A robot car of about 1 kg steers by driving its two sides at different speeds, so its four tyres must pull forwards yet slide sideways on smooth floors. Each carries 2.5 N and transmits up to 0.033 N m. The plastic rim is 52 mm across and 26 mm wide; measured from its mid-plane, ribs 1.3 mm high stand from 9.0 to 10.2 mm on both sides. The rolling diameter must be 66 mm, which sets the height of the floor sensors. The drive's mounting plates lie 15.9 mm inboard of the mid-plane and the bumper 36.5 mm from the axle. Fitting is by hand and without glue, for 80,000 tyres a year.

Sliding sideways is the unusual demand, and it rules out a soft rubber. A hard TPE of 85 Shore A slides more readily and still stretches onto the rim. It is injected, so no curing is needed.

The section is a hollow U: a 2.8 mm tread and two 2.8 mm side walls, with air between tread and rim. That saves material under a load of only 2.5 N. The bore is 50.8 mm, so the beads sit 2.4 % stretched. Each bead drops outside a rim rib, which keeps it from creeping inwards. Passing the ribs stretches it by 7.5 %.

The width is 26 mm, as the rim's, which leaves 2.9 mm to the mounting plates. The tread has grooves about 1 mm deep, with 26 slanting pitches a side, offset by half a pitch. At least 1.7 mm remains under them. The shoulders are rounded by 3.5 mm.

CAD program (build123d, mm):

```python
"""Tyre."""

from functools import cache
from build123d import *

TYRE_D = 66
WHEEL_W = 26
TYRE_BORE = 50.8
TYRE_WALL, TYRE_SHOULDER, TREAD_DEPTH, TREAD_PITCHES, GROOVE_W, GROOVE_Z, CHEVRON = 2.8, 3.5, 1, 26, 1.3, 6.2, 4


@cache
def make_tyre():
    r, z, floor = TYRE_D / 2, WHEEL_W / 2, TYRE_D / 2 - TREAD_DEPTH
    with BuildPart() as tread:  # one pitch of grooves on one side
        with BuildSketch(Plane.XZ):
            Polygon((floor, GROOVE_Z), (r + 1, GROOVE_Z), (r + 1, z + 1), (r - 2.8, z + 1), (r - 2.6, z - 1), (floor - 0.1, z - 3.2), align=None)
        extrude(amount=1, both=True)
        with BuildSketch(Plane.YZ.offset(floor)):
            Polygon((-CHEVRON / 2 - 1, 0.1), (-CHEVRON / 2 + 1, 0.1), (CHEVRON / 2 + 1, GROOVE_Z - 0.1), (CHEVRON / 2 - 1, GROOVE_Z - 0.1), align=None)
        extrude(amount=2)
    with BuildPart() as tyre:
        with BuildSketch(Plane.XZ) as section:
            Polygon((TYRE_BORE / 2, -z), (r, -z), (r, z), (TYRE_BORE / 2, z), align=None)
            fillet(section.vertices().group_by(Axis.X)[-1], TYRE_SHOULDER)
            chamfer(section.vertices().group_by(Axis.X)[0], 1)
            with Locations((r - TYRE_WALL, 0)):
                RectangleRounded(10, WHEEL_W - 2 * TYRE_WALL, 1.5, align=(Align.MAX, Align.CENTER), mode=Mode.SUBTRACT)
            with Locations((r, 0), (r, GROOVE_Z), (r, -GROOVE_Z)):
                Rectangle(2 * TREAD_DEPTH + 0.2, GROOVE_W, mode=Mode.SUBTRACT)
        revolve(axis=Axis.Z)
        with PolarLocations(0, TREAD_PITCHES):
            add(tread.part, mode=Mode.SUBTRACT)
        with PolarLocations(0, TREAD_PITCHES, 180 / TREAD_PITCHES):
            add(tread.part.mirror(Plane.XY), mode=Mode.SUBTRACT)
    return tyre.part


result = make_tyre()
```
